A bomb-disposal robot looks out through each end wall of its hull. This part keeps water and stones away from one camera and two lamps.

Datum: the middle of the flat seat on the wall, x across, y up.
- Camera bore, 22 mm, at x = -48; lamp bores, 16 mm, at x = 22 and 46; all at y = 0.
- Camera and lamps end flush with the wall or just behind it.
- Two M3 screws at x = -22 and -2, y = 0, pass through into the wall.
- A metal frame, 136 x 32 mm with 5 mm corners, presses on the front and is open over camera and lamps.
- Bedded in sealant; the hull is to reach IP65.
- Outdoor use, knocks from gravel and stair edges.
- 80 a year.

One clear pane over all three bores needs a single seal. Three small panes would need three, each with its own fixing.

I choose polycarbonate because it takes a stone's knock without shattering, as glass might. Bare, it would scratch and yellow in front of the camera, so I buy the sheet with a UV-resistant hard coat on both faces. The pane is 1.5 mm thick. The wall backs it up round the bores, so it spans 22 mm at most by itself.

It has the frame's outline, 136 x 32 mm with 5 mm corners, so no edge stands out to be caught. That leaves 5 mm of sealing land above and below the camera's bore, and 8 mm at the lamps. The two holes are 3.4 mm, so the M3 screws pass freely and don't load the plastic sideways. Thread locker, which the robot's other screws get, can crack polycarbonate: these two are set in neutral-curing silicone instead, and the pane is bedded in the same.

The part is flat and has no bends or threads, so it is milled from sheet in one clamping, and 80 a year need no die or mould. A laser would char and yellow the edges of polycarbonate this thick, and leave them stressed.

CAD program (CadQuery, mm):

```python
"""Window."""

import cadquery as cq

CLEARANCE = {2.5: 2.9, 3: 3.4, 4: 4.5, 5: 5.5, 6: 6.6}
BEZEL_SIZE = (136, 32, 3)
WINDOW_T = 1.5
BEZEL_SCREWS = [(-22, 0), (-2, 0)]

window = (
    cq.Workplane("XY")
    .rect(*BEZEL_SIZE[:2])
    .extrude(WINDOW_T)
    .edges("|Z")
    .fillet(5)
)
window = (
    window.faces(">Z")
    .workplane(origin=(0, 0, WINDOW_T))
    .pushPoints(BEZEL_SCREWS)
    .hole(CLEARANCE[3])
)

result = window
```
